A worm gear turns a lift's screw through a coupling. This upright shaft carries the worm wheel. Datum: shaft axis, z 0 at the worm's height; mm.

- Wheel: bore 10 H7, rim from z -6 to 6, hub down to -11, keyway for a 3 x 3 x 10 key. It must stay centred on the worm.
- Two sealed bearings, 10 x 26 x 8: z 19 to 27, and -26.5 to -18.5. Their inner rings are 15.1 outside.
- A loose sleeve fills the space between hub and lower bearing. Wheel, sleeve and lower bearing go on from below.
- Coupling hub: bore 8, z -41.5 to -30.5, for a 2 x 2 x 10 key. The screw's end comes up to z -53.
- Torque: at the motor's peak, 0.95 x 5 x 0.8 = 3.8 N m. Speed: 600 rpm.
- Yearly need: 200.

The wheel's height and 3.8 N m of torque decide this shaft. It is turned from 303 bar, its keyseats are milled, its seats for bearings and coupling are ground between centres, and it is passivated.

- **Collar, 14 across, z 6 to 19:** its lower shoulder sets the wheel's height and its upper one carries the top bearing. It is smaller than the inner ring's 15.1, so it stays off the seal.
- **One diameter of 10 below the collar:** wheel, sleeve and bearing go on in turn, and a circlip in a 9.6 groove holds them.
- **Undercuts of radius 0.5:** the grinding wheel runs out in them, so the parts seat flat on the shoulders.
- **Lower end, 8 across:** it stops at z -43, 10 short of the screw.
- **Centre holes:** both are 60°, with a pilot of 1.6, a mouth of 3.35 and a depth of 3.5. The grinder's 60° centres bear on the cones, and the pilots keep their tips free. In plain cones of 90° they would touch only with their tips and not hold the shaft true. The lower pilot stays 2 clear of the keyseat's floor.
- **Strength:** the coupling's keyseat, 1.2 deep, leaves about a 6.8 round. 16 x 3800 / (π x 6.8³) = 62 MPa in shear, about half of what 303 bears before it yields.

The model, in OpenSCAD:

```openscad
// Wheel shaft. Its origin lies at the wheel's middle. The journals are k5, the wheel's bore on them H7.

$fn = 96;
eps = 0.01;

EDGE = 0.5;
UNDERCUT_R = 0.5;  // the grinding wheel's run-out at a shaft's shoulder
WHEEL_KEY = [3, 10, 1.8, 1.4];
COUPLING_KEY = [2, 10, 1.2, 1];
FOOT_T = 13;
COLUMN_L = 354;
COLUMN_TOP = FOOT_T + COLUMN_L;
TOP_T = 17;
DECK = COLUMN_TOP + TOP_T;
B6000 = [10, 26, 8, 15.1];
JOURNAL_TIGHT = 0.005;
WHEEL_JOURNAL = B6000[0] + JOURNAL_TIGHT;
CLIP_10 = [9.6, 1, 1.8, 3.3];
CLIP_PLAY = 0.1;
HOUSING_H = 53;
COUPLING_L = 35;
COUPLING_HUB = 11;
JAW_GAP = 1.5;
COUPLING_Z = DECK + 12;
COUPLING_REACH = COUPLING_HUB + JAW_GAP;  // of each shaft into the coupling
SHAFT_KEY_Z = COUPLING_Z + COUPLING_L - COUPLING_HUB / 2;
CASE_SIDE = 49;
CASE_Z = DECK + HOUSING_H;
CASE_HALF = CASE_SIDE / 2;
WORM_Z = CASE_Z + CASE_HALF;
BOSS_H = 2.5;
HEIGHT = CASE_Z + CASE_SIDE + BOSS_H;
CAP_PILOT = 2;
WHEEL_W = 12;
SHAFT_CENTRE = [1.6, 3.35, 3.5];  // centre holes for grinding: pilot, mouth, depth
SHAFT_END_D = 8;
SHAFT_COLLAR_D = 14;
SHAFT_STEP = 3;
SHAFT_Z = COUPLING_Z + COUPLING_L - COUPLING_REACH;
LOW_BEARING_Z = CASE_Z - CAP_PILOT;
TOP_BEARING_Z = HEIGHT - B6000[2];
SHAFT_UNDERCUTS = [
    [SHAFT_END_D, LOW_BEARING_Z - WORM_Z - SHAFT_STEP - UNDERCUT_R],
    [WHEEL_JOURNAL, WHEEL_W / 2 - UNDERCUT_R],
    [WHEEL_JOURNAL, TOP_BEARING_Z - WORM_Z + UNDERCUT_R]
];

// A centre hole of 60 degrees with its pilot, open upwards at z = 0.
module centre_hole(size) {
    pilot = size[0];
    mouth = size[1];
    depth = size[2];
    cone = (mouth - pilot) / 2 / tan(30);
    rotate_extrude()
        polygon([
            [0, -depth],
            [pilot / 2, -depth],
            [pilot / 2, -cone],
            [mouth / 2 + eps * tan(30), eps],
            [0, eps]
        ]);
}

// The room of a key about z, in the +x side of a shaft of that diameter.
module keyseat(d, z, key) {
    width = key[0];
    length = key[1];
    translate([d / 2 - key[2], 0, z])
        rotate([0, 90, 0])
            linear_extrude(width)
                hull()
                    for (side = [-1, 1])
                        translate([side * (length - width) / 2, 0])
                            circle(d = width);
}

// Half the section of a shaft along z, from [diameter, up to z] steps, with chamfered ends.
module stepped(steps, start, undercuts, edge) {
    last = len(steps) - 1;
    end = steps[last][1];
    difference() {
        polygon([
            [0, start],
            [steps[0][0] / 2 - edge, start],
            for (i = [0 : last]) each [
                [steps[i][0] / 2, i == 0 ? start + edge : steps[i - 1][1]],
                [steps[i][0] / 2, i == last ? end - edge : steps[i][1]]
            ],
            [steps[last][0] / 2 - edge, end],
            [0, end]
        ]);
        for (u = undercuts)
            translate([u[0] / 2, u[1]])
                circle(r = UNDERCUT_R);
    }
}

journal = WHEEL_JOURNAL;
clip_z = LOW_BEARING_Z - WORM_Z;

difference() {
    rotate_extrude()
        stepped([
            [SHAFT_END_D, clip_z - SHAFT_STEP],
            [journal, clip_z - CLIP_10[1] - CLIP_PLAY],
            [CLIP_10[0], clip_z],
            [journal, WHEEL_W / 2],
            [SHAFT_COLLAR_D, TOP_BEARING_Z - WORM_Z],
            [journal, HEIGHT - WORM_Z]
        ], SHAFT_Z - WORM_Z, SHAFT_UNDERCUTS, EDGE);

    keyseat(B6000[0], 0, WHEEL_KEY);
    keyseat(SHAFT_END_D, SHAFT_KEY_Z - WORM_Z, COUPLING_KEY);

    translate([0, 0, HEIGHT - WORM_Z])
        centre_hole(SHAFT_CENTRE);
    translate([0, 0, SHAFT_Z - WORM_Z])
        mirror([0, 0, 1])
            centre_hole(SHAFT_CENTRE);
}
```
